- Stationary internal gear of a gearbox's fast stage.
- Datum: the shoulder on which it seats in an aluminium plate; the seat is a 37 mm bore, 5 mm deep, with a 37.3 mm mouth ahead of it.
- Planets: three, each with 36 teeth, module 0.4, 20° and shift −0.4, on 9.6 mm radius. Their 4 mm faces lie from 0.7 to 4.7 mm and can move 0.3 mm either way.
- The stage's ratio calls for 84 teeth here.
- The next stage turns from 7.2 mm forward.
- Torque to hold: 1.8 N m at peak, in grease.
- Needed: 1,500 a year.

With their play the planets sweep from 0.4 to 5.0 mm, so a ring 5 mm long just covers them and fills the seat exactly. It ends 2.2 mm short of the next stage.

The outside is 37.05 mm, a 0.05 mm press in the plate, with a straight knurl. The torque is 1.8 / 0.0185 = 97 N at that radius, under 0.2 MPa over the seat, so screws or a key aren't needed.

Between the tooth roots and the outside there is only 1.4 mm of rim. A ring that thin would go out of round in a quench. I use 42CrMo4 sold hardened and tempered, turn it, and broach all 84 teeth in the finished hardness. The bore is plain from end to end, so the broach passes straight through. Chamfers of 0.3 mm lead the ring into its seat and the planets into its teeth.

The part in CadQuery (millimetres):

```python
"""First ring gear. Its outside has a straight knurl, which isn't drawn."""

import math
import cadquery as cq

LEAD = 0.3
RING_PRESS = 0.05
OUTPUT_BEARING = (30, 37, 4)  # a bearing elsewhere in the gearbox: bore, outside, width; the ring's seat shares its 37
MODULE, PRESSURE_ANGLE, SHIFT, BACKLASH = 0.4, 20, 0.4, 0.02  # each gear's teeth are thinned by BACKLASH
RING_Z = 84
RING_D = OUTPUT_BEARING[1]
RING_TIP_D = 32.8
FIRST_RING_L = 5


def spaced(count, start=0):
    return [start + k * 360 / count for k in range(count)]


def polar(radius, angle):
    return radius * math.cos(math.radians(angle)), radius * math.sin(math.radians(angle))


def involute_flank(teeth, shift, thinned, inner, outer, steps):
    """(radius, half angle of the tooth in degrees) along a flank."""
    alpha, pitch = math.radians(PRESSURE_ANGLE), MODULE * teeth / 2
    base = pitch * math.cos(alpha)
    at_base = (MODULE * (math.pi / 2 + 2 * shift * math.tan(alpha)) - thinned) / (2 * pitch) + math.tan(alpha) - alpha
    first, last = (math.sqrt((r / base) ** 2 - 1) for r in (inner, outer))
    rolls = [first + (last - first) * k / steps for k in range(steps + 1)]
    return [(base * math.hypot(1, t), math.degrees(at_base - t + math.atan(t))) for t in rolls]


def toothed(teeth, flank):
    """A wheel's outline with a tooth on +x."""
    (root, foot), (middle, half), (tip, land) = flank
    outline = cq.Workplane("XY").moveTo(*polar(root, -foot))
    for a in spaced(teeth):
        outline = (
            outline
            .threePointArc(polar(middle, a - half), polar(tip, a - land))
            .threePointArc(polar(tip, a), polar(tip, a + land))
            .threePointArc(polar(middle, a + half), polar(root, a + foot))
            .threePointArc(polar(root, a + 180 / teeth), polar(root, a + 360 / teeth - foot))
        )
    return outline.close()


def ring_gap_flank(steps=2):
    return involute_flank(RING_Z, -SHIFT, -BACKLASH, RING_TIP_D / 2 - 0.05, MODULE * (RING_Z / 2 + 1.25 - SHIFT), steps)


ring = (
    cq.Workplane("XY")
    .circle((RING_D + RING_PRESS) / 2)
    .circle(RING_TIP_D / 2)
    .extrude(FIRST_RING_L)
    .edges("%CIRCLE")
    .chamfer(LEAD)
    .cut(toothed(RING_Z, ring_gap_flank()).extrude(FIRST_RING_L))
)

result = ring
```
